A press ram, 25 mm square, slides in an open-fronted channel, and this part closes the front. The channel's face is 65 mm wide and 85 mm high, with four M8 tapped holes on a centred grid of 44 x 68 mm. The ram's front lies 0.35 mm behind that face. Between ram and cover goes a loose hardened wear plate, 24 x 64 x 3.04 mm with 5 mm corners, which must not slide out. Two M8 screws, 18 mm above and below the middle, push it onto the ram to take up play and are locked by nuts from outside. At full load the lower screw pushes outward with about 4.3 kN. Users reset the screws over the years with ordinary spanners. 1,500 a year are needed.

The lower screw's 4.3 kN bends the cover between bolts 44 mm apart. Over the lower half, less the screw hole and with 7 mm left behind the wear plate, that is about 170 MPa. S235 would leave little in hand, so the cover is C45, sawn from flat bar 10 mm thick and milled.

A recess 3 mm deep traps the wear plate on all four sides with 0.2 mm of play. Its 5.2 mm corners suit a 10 mm cutter. The plate can follow the ram as the screws advance and still sit deep in the recess.

The adjusting threads go through the remaining 7 mm. The bolt holes are 9 mm, so the cover finds its place easily, and the long outer edges are chamfered 2 mm.

CAD program (CadQuery, mm):

```python
"""Cover."""

import cadquery as cq

HEAD_W = 65
HEAD_H = 85
COVER_T, COVER_EDGE = 10, 2
BOLT_GRID = (44, 68)
BOLT_CLEAR = 9
FRONT_SCREW = 8
FRONT_PITCH = 36
WEAR_W = 24
WEAR_H = 64
WEAR_R = 5
RECESS_D, RECESS_PLAY = 3, 0.2
ON_TOP = (True, True, False)

recess = (
    cq.Workplane("XY")
    .box(WEAR_W + 2 * RECESS_PLAY, WEAR_H + 2 * RECESS_PLAY, RECESS_D, centered=ON_TOP)
    .edges("|Z")
    .fillet(WEAR_R + RECESS_PLAY)
)

cover = (
    cq.Workplane("XY")
    .box(HEAD_W, HEAD_H, COVER_T, centered=ON_TOP)
    .edges("|Y and >Z")
    .chamfer(COVER_EDGE)
    .faces(">Z")
    .workplane(origin=(0, 0, 0))
    .rarray(*BOLT_GRID, 2, 2)
    .hole(BOLT_CLEAR)
    .faces(">Z")
    .workplane(origin=(0, 0, 0))
    .rarray(1, FRONT_PITCH, 1, 2)
    .hole(FRONT_SCREW)
    .cut(recess)
)

result = cover
```
